Two square air ducts of a hot oven are each opened and shut by a plate on a common shaft. You are designing the plate; both are alike, 400 a year in all.

- Duct: 77 mm square inside, with corner radii of 1.5 mm.
- Shaft: 8 mm, across the middle of the duct. It has a flat 3 mm from its axis, with M3 threads 18 mm either side of the duct's centre.
- The shaft turns 90 degrees and can float 0.2 mm either way along its axis. It is of stainless steel, and is held lengthwise at the cool intake duct; the centre of the hot exhaust duct is 108 mm along it.
- The plate may reach 450 °C while the duct is still cool, and must not jam.
- Shut, it may leave up to 5 % of the duct open.
- Air pressure is 80 Pa.
- Shut, the plate meets a stop 35 mm from the shaft's axis, against which the motor drives it with up to 0.28 N m.

The pressure makes only 0.5 N on the whole plate. The stop's 8 N bends it with about 30 MPa, a third of what 304 stands at 450 °C, so heat and clearance settle the design. Stainless 304 of 0.91 mm stands 450 °C without a coating.

A plate 75.4 mm square would leave 0.8 mm all round. Heated by 430 K it grows 0.28 mm at each edge; with 0.2 mm of shaft float, 0.3 mm would remain for the shaft's own growth.

For the exhaust plate 0.3 mm is too little. From its centre toward the intake, 38.5 mm of shaft lie in the hot air and grow 0.29 mm; the 31 mm between the ducts, half as warm, grow 0.12 mm. That makes 0.4 mm, so a square plate could touch the duct while that is cool. The plate is therefore 74.8 mm along the shaft and 75.4 mm across it. This leaves 1.1 mm at each end, of which 0.6 mm is for the shaft, and a gap of 77² - 74.8 × 75.4 = 289 mm², or 4.9 % of the duct.

Since the plate lies on the flat, its far face is 3.9 mm off the axis. As it turns, its edge sweeps a radius of 37.9 mm, inside the duct's 38.5 mm. The corners have the duct's 1.5 mm radius.

Two 3.4 mm holes take the M3 screws. It is a flat laser-cut blank, tumbled to remove burrs.

CAD program (CadQuery, mm):

```python
"""Flap."""

import cadquery as cq

CLEARANCE = {3: 3.4}
THIN = 0.91
DUCT_SIZE, DUCT_WALL = (80, 80), 1.5
FLAP_GAP = (1.1, 0.8)  # along the shaft, whose own growth shifts the exhaust's flap, and across it


def make_flap():
    width, depth = [side - 2 * (DUCT_WALL + gap) for side, gap in zip(DUCT_SIZE, FLAP_GAP)]
    return (
        cq.Workplane("XY")
        .box(width, depth, THIN, centered=(True, True, False))
        .edges("|Z")
        .fillet(1.5)
        .faces(">Z")
        .workplane(origin=(0, 0, THIN))
        .rarray(36, 1, 2, 1)
        .hole(CLEARANCE[3])
    )


result = make_flap()
```
